Between bouts, the crew of a fighting robot swaps its battery by hand. This door closes the battery room in the back, and the robot falls on it.

Millimetres from the waist axis at hip height; x left, y back, z up.
- The back cover has a dovetail groove, open at the top: 93.5 wide at the outside, y 46.5, and 96.5 wide from y 45 in to y 44. It ends at z 98 below and z 148 above.
- The cover's top has an M3 thread at x 0, y 31. Behind that, a slot 93.4 wide, from y 40.25 to the groove at y 44, lets a foam pad on the door's inside come down with it.
- The pack's back lies at y 40.5. A foam pad 40 x 20 x 5, centred at x 8, z 121.5, has to press on it, squeezed to 3.5.
- A warning sounder inside must be heard, and warm air let out.
- No tools; nothing may stand out behind y 46.5.
- Two a year.

A hinge or clips would stand out where the robot lands, so the door slides down the dovetail, to lie flush with the back. It is 93.5 mm wide outside and 96 mm at its inner edge, with 0.25 mm of play a side when it lies on the groove's floor. A fall pushes it against the groove's floor and the pack's foam, and the slanted edges keep it from coming out.

The foam pushes it out by that play, until the slanted edges meet. A plate as thick as the groove is deep, 2.5 mm, would then stand at y 46.75, 0.25 mm too far out; this one is 2.25 mm thick and ends flush at y 46.5. The door's inside then lies at y 44.25, and would squeeze the pad only to 44.25 - 40.5 = 3.75 mm. The pad's seat is therefore raised by 0.25 mm on the inside, which brings the pad to 3.5 mm.

At the top, a 2 mm lip folds over the cover and carries a tab 14 mm wide. One M3 thumb screw through it stops the only way out, which is upward. Its hole is 3.65 mm wide and leaves the screw 0.325 mm a side, so that the groove's floor stops the door in a fall before the screw does.

The plate is thinned by 0.75 mm to 1.5 mm inside its rim. A narrow rib keeps the full thickness, and the pad's raised seat has 2.5 mm. Five slots, 3.5 x 30 mm, beside the pad let out sound and air.

PETG, printed solid on the outer face: the dovetail then widens upward at 45° and needs no support.

CAD program (FreeCAD, mm):

```python
"""Battery hatch. Slides down in the cover's dovetail, and a thumb screw holds its tab"""

import math

import FreeCAD as App
import Part
from FreeCAD import Vector

WALL = 2
PLAY = 0.25  # a side, in printed pockets
M3 = 3.4
LEAD_IN = 0.4
FRAME_BACK = 16.5
HUMP = [(30, 68, 5), (52, 96, 5), (52, 148, 2.5)]  # the battery room in the back cover
HUMP_WALL = 1.5
BATTERY, BATTERY_X, BATTERY_Z = (72, 22, 35), 8, 121.5  # it lies to the left; all its leads leave the right end, where they have 22 to turn in
BATTERY_FOAM = (40, 3.5, 20)
HATCH_W, HATCH_T, HATCH_FOOT = 93, 2.5, 98  # the hatch's groove: outside width without play, depth and lower edge
HATCH_SCREW_Y, HATCH_TAB = 31, 14  # its thumb screw, and the width of the tab under it
HATCH_VENTS = (-40, -33, -26, -19, 37)  # beside the pad; the sounder is heard through them
PACK_Y = FRAME_BACK + WALL + BATTERY[1] / 2
HATCH_Y = PACK_Y + BATTERY[1] / 2 + BATTERY_FOAM[1]  # floor of the groove, and the pad's seat on the hatch
HUMP_BACK = HATCH_Y + HATCH_T


def outline(points, z):
    """A face at height z through corners (x, y) or (x, y, radius)."""
    corners = [Vector(p[0], p[1], z) for p in points]
    arcs, ends = [], []
    for i, p in enumerate(points):
        corner = corners[i]
        if len(p) == 2:
            arcs.append(None)
            ends.append((corner, corner))
            continue
        back = (corners[i - 1] - corner).normalize()
        ahead = (corners[(i + 1) % len(corners)] - corner).normalize()
        half_angle = back.getAngle(ahead) / 2
        setback = p[2] / math.tan(half_angle)
        start, end = corner + back * setback, corner + ahead * setback
        middle = corner + (back + ahead).normalize() * (p[2] / math.sin(half_angle) - p[2])
        arcs.append(Part.Arc(start, middle, end).toShape())
        ends.append((start, end))
    edges = []
    for i, arc in enumerate(arcs):
        if arc:
            edges.append(arc)
        edges.append(Part.LineSegment(ends[i][1], ends[(i + 1) % len(ends)][0]).toShape())
    return Part.Face(Part.Wire(edges))


def both_sides(half):
    """The corners of a right half, bottom to top, followed by their mirror images."""
    return [*half, *[(-p[0], *p[1:]) for p in reversed(half) if p[0]]]


def hatch_section(z):
    """Seen from above: a dovetail, whose narrow face is flush with the back of the cover.
    It is drawn where the foam holds it, pushed out by its play onto the groove's slanted edges."""
    wide, inside = HATCH_W / 2 + HATCH_T - 1, HATCH_Y + PLAY
    return outline(both_sides([(wide, inside), (wide, inside + 1), (HATCH_W / 2 + PLAY, HUMP_BACK)]), z)


def vent(x):
    """An upright slot through the hatch."""
    length, radius = 30, 3.5 / 2
    low, high = BATTERY_Z - length / 2 + radius, BATTERY_Z + length / 2 - radius
    a, b = Vector(x - radius, HATCH_Y, low), Vector(x + radius, HATCH_Y, low)
    c, d = Vector(x + radius, HATCH_Y, high), Vector(x - radius, HATCH_Y, high)
    wire = Part.Wire([
        Part.Arc(a, Vector(x, HATCH_Y, low - radius), b).toShape(),
        Part.LineSegment(b, c).toShape(),
        Part.Arc(c, Vector(x, HATCH_Y, high + radius), d).toShape(),
        Part.LineSegment(d, a).toShape(),
    ])
    return Part.Face(wire).extrude(Vector(0, HATCH_T, 0))


top = HUMP[-1][1]
foot = HATCH_FOOT + PLAY
hatch = hatch_section(foot).extrude(Vector(0, 0, top + WALL - foot))
hatch = hatch.makeChamfer(LEAD_IN, [e for e in hatch.Edges if e.BoundBox.ZMax < foot + 0.01])

tab = outline(both_sides([(HATCH_TAB / 2, HATCH_SCREW_Y - HATCH_TAB / 2, 5), (HATCH_TAB / 2, HATCH_Y - 4, 3), (HATCH_W / 2, HATCH_Y - 4, 1), (HATCH_W / 2, HATCH_Y + PLAY)]), top)
tab = tab.extrude(Vector(0, 0, WALL))
tab = tab.cut(Part.makeCylinder((M3 + PLAY) / 2, WALL + 2, Vector(0, HATCH_SCREW_Y, top - 1)))  # the hatch can move in by its play

# the pad's seat is raised by the play
seat_corner = Vector(BATTERY_X - BATTERY_FOAM[0] / 2, HATCH_Y, BATTERY_Z - BATTERY_FOAM[2] / 2)
seat = Part.makeBox(BATTERY_FOAM[0], PLAY, BATTERY_FOAM[2], seat_corner)
hatch = hatch.multiFuse([tab, seat]).removeSplitter()

# thinned inside its rim, except for the pad's seat and a rib
depth = HATCH_T - HUMP_WALL
pocket = Part.makeBox(HATCH_W - 6, depth, top - HATCH_FOOT - 6, Vector(-HATCH_W / 2 + 3, HATCH_Y, HATCH_FOOT + 3))
pocket = pocket.makeFillet(3, [e for e in pocket.Edges if e.BoundBox.YLength > depth / 2])
pocket = pocket.cut(Part.makeBox(BATTERY_FOAM[0], depth, BATTERY_FOAM[2], seat_corner))
pocket = pocket.cut(Part.makeBox(WALL, depth, 2 * BATTERY[2], Vector(BATTERY_X - WALL / 2, HATCH_Y, BATTERY_Z - BATTERY[2])))
hatch = hatch.cut(pocket)

for x in HATCH_VENTS:
    hatch = hatch.cut(vent(x))

result = hatch.removeSplitter()
Part.show(result)
```
